A hand crank on a composting toilet pulls out 80 mm for use and pushes back to stow. This rod joins its arm to the tubular drive shaft. With the crank stowed, and measured from the front face of a plastic bearing 25.5 mm long, whose bore narrows from 13.6 mm at that face to 13.1 mm at its rear, the arm's cross pin lies 17 mm in front, upright. The drive pin lies 138 mm behind, level, and the 13 mm bore of the shaft starts at 26.5 mm. Both pins are 4 mm. The arm is plastic and its pin must grip there; the drive pin is pushed in by hand at final assembly. In use, a hard pull of 150 N acts 162 mm off the axis and 196 mm in front of the bearing. Damp surroundings; 3,000 a year.

With the crank drawn, the 150 N pull bends the rod by 150 × 0.196 = 29 N m at the bearing. In a solid 12.7 mm bar that makes about 146 MPa, or 180 MPa together with the 24 N m of torque, so I choose solid stainless 304 in a stock size, which also runs in the bearing and the shaft without turning.

The rod is 225 mm long. Its tail reaches 198 mm behind the bearing's face when stowed, so with the crank drawn some 91 mm is still inside the shaft to hold the two in line.

The cross holes are at right angles. The drive pin's hole is drilled 4.1 mm for pushing in by hand. The arm pin's hole is reamed 4.03 mm: the pin slides through the steel and grips only in the arm, so pressing it in doesn't crush the plastic against the rod.

The part in CadQuery (millimetres):

```python
"""Crank rod, as stowed: y runs to the rear, z up, and the bearing's front face is at y = 92."""

import cadquery as cq

ROD_D = 12.7
ROD_Y = (65, 290)
PIN_D = 4
SLOT_Y = 230
ARM_PIN_Y = 75


def hole(plane, y, d):
    """A cutter for a hole right through the rod at y."""
    return cq.Workplane(plane, origin=(0, y, 0)).circle(d / 2).extrude(ROD_D, both=True)


result = (
    cq.Workplane("XZ", origin=(0, ROD_Y[0], 0))
    .circle(ROD_D / 2)
    .extrude(ROD_Y[0] - ROD_Y[1])
    .cut(hole("YZ", SLOT_Y, PIN_D + 0.1))
    .cut(hole("XY", ARM_PIN_Y, PIN_D + 0.03))  # the pin slides through, and grips in the arm on both sides
)
```
